This part carries a helicopter's tail rotor and houses its drive shaft. Stations run aft from the front gear plug's flange. The rear plug's flange is at 1,303 mm, and the tail rotor pushes sideways with up to 34 N at 1,336. Sockets and clamps outside are bored 38 mm; the main clamp is at 126 and side struts meet it at 996. Inside, plugs and three bearing carriers with rubber rings will be made to suit the bore, which must be at least 30 mm; the carriers are pushed in from the front. An M5 locking screw enters from above at 17 and another from the right at 1,286. The aircraft is tail-heavy, so mass counts. Forty a year.

Stock 6061-T6 tube, 38 × 1 mm and sawn to 1,303 mm, does the job with almost no machining.

I size it as if the struts had come loose. The rotor then bends it at the main clamp with 34 × 1.21 = 41 N m. The section modulus is 1,048 mm³, so the stress is 39 MPa, far below the yield of about 240. A 1.5 mm wall would weigh 0.6 kg against 0.41 and need more ballast at the nose for strength that is not used.

Each locking screw gets one 5.5 mm hole, through one wall only, 17 mm from its end. The two are a quarter turn apart, as the gear cases ask. Both lie inside the sockets, away from the highest bending. The front bore has a small chamfer to lead in the carriers' rubber rings. They stand about 0.5 mm proud of the bore all round, so a chamfer of 0.4 mm could still cut them; this one is 0.6 mm, and leaves 0.4 mm of the wall's end for the plug's flange. They then cross the front screw's hole, where a sharp inner edge would cut them too. That edge is bevelled from inside by at least 0.3 mm, and the bevel is deburred and its corners rubbed round with fine abrasive before the carriers go in.

The model, in OpenSCAD:

```openscad
// Boom. Its front end lies on z = 0 and z runs aft; x points up and y to the left. BOOM_FRONT and TAIL_Y count from the main rotor's mast.

$fn = 192;

CLEAR_5 = 5.5;
LEAD_IN = 0.6;  // opens the bore to 37.2, for O-rings 37 across
HOLE_BEVEL = 0.3;
BOOM_D = 38;
BOOM_WALL = 1;
BOOM_FRONT = 114;
TAIL_Y = 1450;
SOCKET = [-60, -30];
PLUG_FLANGE = 3;
PLUG_SCREW = 17;
BOOM_REAR = TAIL_Y + SOCKET[1] - PLUG_FLANGE;
BOOM_LEN = BOOM_REAR - BOOM_FRONT;

// A tube with a lead-in chamfer in the bore's front end.
module tube(d, wall, length) {
    r = d / 2;
    bore = r - wall;
    rotate_extrude()
        polygon([
            [bore + LEAD_IN, 0],
            [r, 0],
            [r, length],
            [bore, length],
            [bore, LEAD_IN]
        ]);
}

difference() {
    tube(BOOM_D, BOOM_WALL, BOOM_LEN);  // leads the O-rings in

    translate([0, 0, PLUG_SCREW])
        rotate([0, 90, 0]) {
            cylinder(d = CLEAR_5, h = BOOM_D);
            translate([0, 0, BOOM_D / 2 - BOOM_WALL + HOLE_BEVEL - 1])
                cylinder(r1 = CLEAR_5 / 2 + 1, r2 = CLEAR_5 / 2, h = 1);  // the O-rings cross this inner edge; rub the bevel's corners round
        }

    translate([0, 0, BOOM_LEN - PLUG_SCREW])
        rotate([90, 0, 0])
            cylinder(d = CLEAR_5, h = BOOM_D);
}
```
